- Closes the rear of an outer wing panel ahead of the aileron, and holds the fixed halves of its hinges.
- 300 a year, two per aircraft.
- Datum: the inboard end of the aileron's hinge line, x along it, in mm.
- Four hinge shanks, 5 across, run forward at x 57.5, 379, 747 and 1,092, midway between the skins. Each is also bonded in a wooden block against the front face.
- The hinge line lies 1.2 behind the rear face. There the skins are 26 apart.
- Wing ribs close both ends, with 1,153.5 between their faces.
- The aileron's pushrod pushes or pulls with up to 156 N at x 453, which the hinges pass on.
- Rigid foam fills the wing in front; the rear face is open to the weather.

The pushrod's 156 N reaches this spar mostly at the second hinge, 74 mm away. It acts across the strip, but skins along both edges and foam behind leave only 26 mm of free height, so 4 mm plywood is stiff enough. The blocks lengthen the glue joint round each shank.

The strip is 1,152 × 25.9 mm, which leaves 0.1 mm for glue at each skin along the rear face, 0.6 mm along the front face, where the skins stand further apart, and about half a millimetre at each end. All four hinge holes are cut with the outline in one laser run. That matters more than their fit: holes out of line would make the aileron bind.

The rear face shows in the hinge gap and gets wet, so it is painted. The edges, the front face and the hinge holes stay bare, as glue on paint holds no better than the paint.

The part in FreeCAD (millimetres):

```python
"""Aileron hinge spar, flat in XY: x as in the brief, y up, z forward from the middle of the sheet. The hinge line lies at y 0, z -3.2."""

import math
import FreeCAD as App
import Part
from FreeCAD import Vector

BOND = 0.1  # glue line
WING_TOP = ((0, 0), (0, 0.06), (0.17, 0.135), (0.45, 0.11), (0.65, 0.07))
WING_BOTTOM = ((0, 0), (0, -0.024), (0.03, -0.0335), (0.075, -0.0333), (0.2, -0.0288))
RIB = 3
WEB = 4
SPAN, JOINT_X, TIP_ROUND = 5000, 920, 100
ROOT_CHORD, TIP_CHORD, SPAR_AT = 560, 420, 0.3
SEAM = 0.8
TIP_X = SPAN / 2 - TIP_ROUND
OUTER_RIBS = (1181, 1425, 1720, 2020, 2335)
SURFACE_GAP = 2
HINGE_GAP = 1.2
HINGE_D = 5


def tan(degrees):
    return math.tan(math.radians(degrees))


def cos(degrees):
    return math.cos(math.radians(degrees))


root = (JOINT_X + SEAM, 0, ROOT_CHORD)
tip = (TIP_X, SPAR_AT * (ROOT_CHORD - TIP_CHORD), TIP_CHORD)


def station(x):
    """Leading edge and chord at x."""
    t = (x - root[0]) / (tip[0] - root[0])
    return tuple(a + t * (b - a) for a, b in zip(root[1:], tip[1:]))


def slope(shape):
    """Of an aerofoil's flat rear face."""
    return abs(shape[-1][1]) / (1 - shape[-1][0])


# The aileron from x0 to x1. Its frame has x along the hinge, y aft through the trailing edge.
chord = 110
x0 = OUTER_RIBS[0] + RIB / 2 + SURFACE_GAP
x1 = OUTER_RIBS[-1] - RIB / 2 - SURFACE_GAP
along = Vector(x1, sum(station(x1)), 0) - Vector(x0, sum(station(x0)), 0)
length = along.Length
along.normalize()
up, down = (math.degrees(math.atan(slope(shape) / along.x)) for shape in (WING_TOP, WING_BOTTOM))
skew = along.y / (along.x * cos((up - down) / 2))
wedge = (up + down) / 2
hinges = [h * length for h in (0.05, 0.33, 0.65, 0.95)]


def flat(size, thick, bores, radius, centre):
    """A plate with rounded corners and holes (x, y, diameter)."""
    corner = Vector(centre[0] - size[0] / 2, centre[1] - size[1] / 2, -thick / 2)
    plate = Part.makeBox(size[0], size[1], thick, corner)
    plate = plate.makeFillet(radius, [e for e in plate.Edges if e.BoundBox.ZLength > thick / 2])
    holes = [Part.makeCylinder(d / 2, thick + 2, Vector(x, y, -thick / 2 - 1)) for x, y, d in bores]
    return plate.cut(holes)


def half_thick(y):
    return (chord - y) * tan(wedge) - BOND


end = abs(skew) * (HINGE_GAP + WEB) - SURFACE_GAP + 2 * BOND
shift = skew * -(HINGE_GAP + WEB / 2)

result = flat((length - 2 * end, 2 * half_thick(-HINGE_GAP)), WEB, [(x, 0, HINGE_D) for x in hinges], 0.5, (length / 2 + shift, 0))
Part.show(result)
```
